An encoder rides on a motor shaft's tail, and this bracket stops its body from turning while letting it follow the shaft's small wobble. The motor's end face, the datum, has two M3 threads 55 mm apart. The encoder's front lies 6.5 mm above it; the body is 48 mm across, but only 44 over its first 3 mm. Two flats, 46.8 mm apart and parallel to the line of the threads, have M3 threads 13.5 mm above the datum. A 14 mm hub turns in the middle. The shaft's taper can shift the encoder by up to 0.8 mm either way. There is room within a 65 mm circle; 10,000 are needed a year.

Stiff in twist and soft in every other direction calls for thin strip: 0.3 mm stainless 301, blanked in one die and then formed.

A flat ring, 41 mm outside and 26 inside, floats 4 mm above the end face. Two legs go down from it to the feet, and two tabs go up to the encoder's flats, a quarter turn round. The legs give along one axis, the tabs along the other, and the ring lengthwise. All are 10 mm wide, which keeps them stiff against turning.

The ring's top lies 2.2 mm under the encoder, so it can flex. The narrower front of the body gives the tabs 3 mm more free length to flex.

Holes in the feet are 3.4 mm. In the tabs they are slots 5 mm long, which give an M3 screw 1 mm either way. The tabs are screwed on last, so the taper's shift puts no strain into the strip.

The model, in CadQuery:

```python
"""Spring mount. Keeps the encoder from turning and lets it follow the shaft: the legs give along x, the tabs along y, the ring along z."""

import math
import cadquery as cq

ENCODER_D = 48
ENCODER_FLATS = 46.8
SPRING_T, SPRING_R, SPRING_H = 0.3, 1.2, 4
SPRING_RING = (26, 41)
SPRING_ARM, SPRING_CORNER = 10, 1
SPRING_LEGS, SPRING_PCD, SPRING_FEET = 44.7, 55, 63
SPRING_SCREW, SPRING_TAB = 13.5, 19  # the tabs' screws and ends, above the feet
SPRING_HOLE, SPRING_SLOT = 3.4, 5  # the slots take up the encoder's place on the taper


def polar(radius, angle):
    return radius * math.cos(math.radians(angle)), radius * math.sin(math.radians(angle))


SPRING_SCREWS = [polar(SPRING_PCD / 2, a) for a in (0, 180)]

outer_r = SPRING_R + SPRING_T
top = SPRING_H + SPRING_T

# The ring, with its four arms
arm = SPRING_LEGS - 2 * SPRING_R - SPRING_T
centre = (
    cq.Workplane("XY", origin=(0, 0, SPRING_H))
    .circle(SPRING_RING[1] / 2)
    .extrude(SPRING_T)
    .union(cq.Workplane("XY", origin=(0, 0, SPRING_H)).rect(arm, SPRING_ARM).extrude(SPRING_T))
    .union(cq.Workplane("XY", origin=(0, 0, SPRING_H)).rect(SPRING_ARM, arm).extrude(SPRING_T))
    .edges("|Z")
    .filter(lambda e: abs(math.hypot(e.Center().x, e.Center().y) - SPRING_RING[1] / 2) < 0.01)
    .fillet(SPRING_CORNER)
)

# The legs, from the middle down to the feet
leg_in, leg_out = (SPRING_LEGS - SPRING_T) / 2, (SPRING_LEGS + SPRING_T) / 2
legs = (
    cq.Workplane("XZ")
    .moveTo(0, top)
    .lineTo(leg_in - SPRING_R, top)
    .tangentArcPoint((outer_r, -outer_r))
    .lineTo(leg_out, outer_r)
    .tangentArcPoint((SPRING_R, -SPRING_R))
    .lineTo(SPRING_FEET / 2, SPRING_T)
    .lineTo(SPRING_FEET / 2, 0)
    .lineTo(leg_out + SPRING_R, 0)
    .tangentArcPoint((-outer_r, outer_r))
    .lineTo(leg_in, SPRING_H - SPRING_R)
    .tangentArcPoint((-SPRING_R, SPRING_R))
    .lineTo(0, SPRING_H)
    .close()
    .extrude(SPRING_ARM / 2, both=True)
    .mirror("YZ", union=True)
)

# The tabs, from the middle up along the encoder's flats
tab_in = ENCODER_FLATS / 2
tab_out = tab_in + SPRING_T
tabs = (
    cq.Workplane("YZ")
    .moveTo(0, top)
    .lineTo(tab_in - SPRING_R, top)
    .tangentArcPoint((SPRING_R, SPRING_R))
    .lineTo(tab_in, SPRING_TAB)
    .lineTo(tab_out, SPRING_TAB)
    .lineTo(tab_out, SPRING_H + outer_r)
    .tangentArcPoint((-outer_r, -outer_r))
    .lineTo(0, SPRING_H)
    .close()
    .extrude(SPRING_ARM / 2, both=True)
    .mirror("XZ", union=True)
)

mount = (
    centre.union(legs)
    .union(tabs)
    .edges("(|Z and (<X or >X)) or (|Y and >Z)")
    .fillet(SPRING_CORNER)
)

ring_hole = cq.Workplane("XY").circle(SPRING_RING[0] / 2).extrude(SPRING_TAB, both=True)
screw_holes = (
    cq.Workplane("XY")
    .pushPoints(SPRING_SCREWS)
    .circle(SPRING_HOLE / 2)
    .extrude(SPRING_TAB, both=True)
)
slots = (
    cq.Workplane("XZ", origin=(0, 0, SPRING_SCREW))
    .slot2D(SPRING_SLOT, SPRING_HOLE, 90)
    .extrude(ENCODER_D, both=True)
)

result = mount.cut(ring_hole).cut(screw_holes).cut(slots)
```
